A robot's shin has two of these side members, one on each side of the knee. Taking the knee axis as datum, the member lies on a 22 mm drive disc with a 7.8 mm boss and M2 threads on a 16 mm circle, through four metal sleeves. On the other side of the knee an idler disc takes its place, with the same size and threads, and a 7.2 mm cap instead of the boss. Each sleeve has a 4.04 mm shank, and a 4.8 mm flange whose underside lies 3.3 mm from the disc. At 55 mm below the axis a cross-brace takes 2.2 mm tapping screws at ±12.5 mm. At 107 mm below, a foot takes two more at ±6 mm, and its shoulder, 19 mm wide and 5 mm deep, offers a seat at 118 mm. The foot brings up to 30 N from the floor and the drive disc up to 2.5 N m. Sixty are needed a year, for indoor use.

A flat plate with many holes and light loads suits printing: ABS, 5 mm thick, laid on its face. The lower end is cut square, 19 mm wide, and stands on the foot's shoulder, so the 30 N goes in by contact and not through the screws. The outer rim has a 0.6 mm chamfer everywhere except at that end.

At stall each of the four sleeves pushes with 2.5 / (4 x 0.008) = 78 N, or 78 / (4.04 x 3.3) = 6 MPa on the plastic. Their holes are finished to 4.0 mm for a tight fit, with 5.2 mm recesses for the flanges. An 8.2 mm eye clears the boss.

The plate is 38 mm wide at the knee, where the moment is greatest, and tapers to the foot. Windows lighten it and leave a rim and struts. It runs on 45 mm above the knee.

The model, in build123d:

```python
"""Shin plate. Origin on the knee axis, x across the shin, y up; z = 0 lies on the drive disc or the idler disc."""

import math
from build123d import *

HORN_CIRCLE = 16
SHIN_T, SHIN_END, SHIN_EYE_D, SHIN_COUNTERBORE = 5, -118, 8.2, (4.6, 1.2)
SHIN_EDGE = [(9, 45), (19, 12), (19, -27), (9.5, SHIN_END)]
SHIN_CROWN_WINDOW = [(0, 34), (6, 38), (5, 41.5), (-5, 41.5), (-6, 38)]
SHIN_UPPER_WINDOW = [(1, 17), (13, 17), (7, 36), (1, 32)]
SHIN_MIDDLE_WINDOW = [(0, -36), (10.5, -17), (-10.5, -17)]
SHIN_LONG_WINDOW = [(1.2, -96), (5, -96), (11.5, -21), (1.2, -39)]
SHIN_TIE_D, SHIN_CHAMFER = 2.6, 0.6
SLEEVE_D = 4
SLEEVE_L = 3.8
SLEEVE_FLANGE_T = 0.5
SLEEVE_RECESS_D = 5.2
BRACE_X = 12.5
BRACE_Z = -55
FOOT_SCREW_X = 6
FOOT_SCREW_Z = -107


def both_sides(half):
    """A closed outline from its right half."""
    return half + [(-x, *rest) for x, *rest in reversed(half) if x]


def flipped(points):
    return [(-x, y) for x, y in reversed(points)]


def on_circle(angles):
    """Places on the disc's hole circle."""
    return [(HORN_CIRCLE / 2 * math.cos(math.radians(a)), HORN_CIRCLE / 2 * math.sin(math.radians(a))) for a in angles]


KNEE_PATTERN = on_circle(range(0, 360, 90))
SHIN_TIES = [(s * x, z) for x, z in ((BRACE_X, BRACE_Z), (FOOT_SCREW_X, FOOT_SCREW_Z)) for s in (1, -1)]


def outline(points, radius=0):
    """A polygon with rounded corners; a third number on a point is that corner's own radius."""
    if sum(a[0] * b[1] - b[0] * a[1] for a, b in zip(points, points[1:] + points[:1])) < 0:
        points = points[::-1]
    with BuildSketch() as shape:
        Polygon(*[p[:2] for p in points], align=None)
        for x, y, r, *_ in [(*p, radius) for p in points]:
            if r:
                fillet(shape.vertices().sort_by_distance((x, y, 0))[0], r)
    return shape.sketch


edge = outline(both_sides(SHIN_EDGE))
windows = [outline(points, 0.8) for points in (SHIN_CROWN_WINDOW, SHIN_MIDDLE_WINDOW, SHIN_UPPER_WINDOW, flipped(SHIN_UPPER_WINDOW),
                                               SHIN_LONG_WINDOW, flipped(SHIN_LONG_WINDOW))]
with BuildPart() as plate:
    with BuildSketch() as face:
        add(edge)
        for (_, height), radius in zip(SHIN_EDGE, (3, 10, 60)):
            fillet(face.vertices().filter_by_position(Axis.Y, height - 0.1, height + 0.1), radius)
        add(windows, mode=Mode.SUBTRACT)
        Circle(SHIN_EYE_D / 2, mode=Mode.SUBTRACT)
    extrude(amount=SHIN_T)
    rim = plate.faces().sort_by(Axis.Z)[-1].outer_wire().edges()
    chamfer(rim.sort_by(Axis.Y)[1:], SHIN_CHAMFER)
    with Locations(*[(x, y, SHIN_T) for x, y in KNEE_PATTERN]):
        CounterBoreHole(SLEEVE_D / 2, SLEEVE_RECESS_D / 2, SHIN_T - SLEEVE_L + SLEEVE_FLANGE_T)
    with Locations(*[(x, y, SHIN_T) for x, y in SHIN_TIES]):
        CounterBoreHole(SHIN_TIE_D / 2, SHIN_COUNTERBORE[0] / 2, SHIN_COUNTERBORE[1])

result = plate.part
```
